- Job: one of four points by which people carry an 85 kg benchtop analyzer. Between moves, the same point holds the side cover.
- Datum: the outer face of a 10 mm aluminium frame plate. An M10 stud is locked in the plate and stands 15 mm out of it.
- The cover's flat floor lies from 40 to 43 mm out, with a 15.6 mm hole on the stud's axis. An M10 screw with a washer 20 across and 2 thick clamps it; the screw reaches in to 29 mm from the datum.
- For a move the screw is taken out and an M10 carrying bar goes into the same place.
- Load: 210 N across the axis, with four people lifting.
- Indoors, wiped with disinfectant.
- 1,200 a year.

The part is a spacer with a thread at each end, loaded sideways. I turn it from 24 mm free-cutting steel, since carrying bars go in and out of the outer thread, and zinc plate it. The wide foot bears on the plate, so once the socket is tight the plate takes the tilt and not the stud alone.

The shoulder stands at 40 mm, where the cover's floor rests. A 15 mm spigot passes the 15.6 hole and ends at 42.9, 0.1 below the cover's outer face, so the washer clamps the cover and not the spigot.

An 8.5 mm hole runs right through and is tapped M10 for 17 mm from each end. That takes the stud's 15 mm and the cover screw's 14. Between the threads, at 21.5 mm, a 5 mm hole in one side takes a pin for tightening the socket on its stud.

The model, in CadQuery:

```python
"""Lifting socket. Its foot stands on z = 0; its spigot passes the side cover."""

import cadquery as cq

SKIN = 3
LIFT_D = 24
LIFT_LENGTH = 40
LIFT_SPIGOT = 15
LIFT_THREAD = 17
LIFT_TOMMY = (5, 21.5)  # the socket is tightened on its stud by a pin in this hole: across, and from its foot
PITCH = {3: 0.5, 4: 0.7, 5: 0.8, 6: 1, 10: 1.5}


def spun(points):
    """A profile of (radius, z) revolved about z."""
    return cq.Workplane("XZ").polyline(points).close().revolve(360, (0, 0, 0), (0, 1, 0))


r, spigot, top, core = LIFT_D / 2, LIFT_SPIGOT / 2, LIFT_LENGTH + SKIN - 0.1, (10 - PITCH[10]) / 2
socket = spun([(5, 0), (r - 0.5, 0), (r, 0.5), (r, LIFT_LENGTH), (spigot, LIFT_LENGTH), (spigot, top - 0.5), (spigot - 0.5, top), (5, top),
               (5, top - LIFT_THREAD), (core, top - LIFT_THREAD), (core, LIFT_THREAD), (5, LIFT_THREAD)])
tommy = cq.Workplane("YZ", origin=(0, 0, LIFT_TOMMY[1])).circle(LIFT_TOMMY[0] / 2).extrude(LIFT_D)

result = socket.cut(tommy)
```
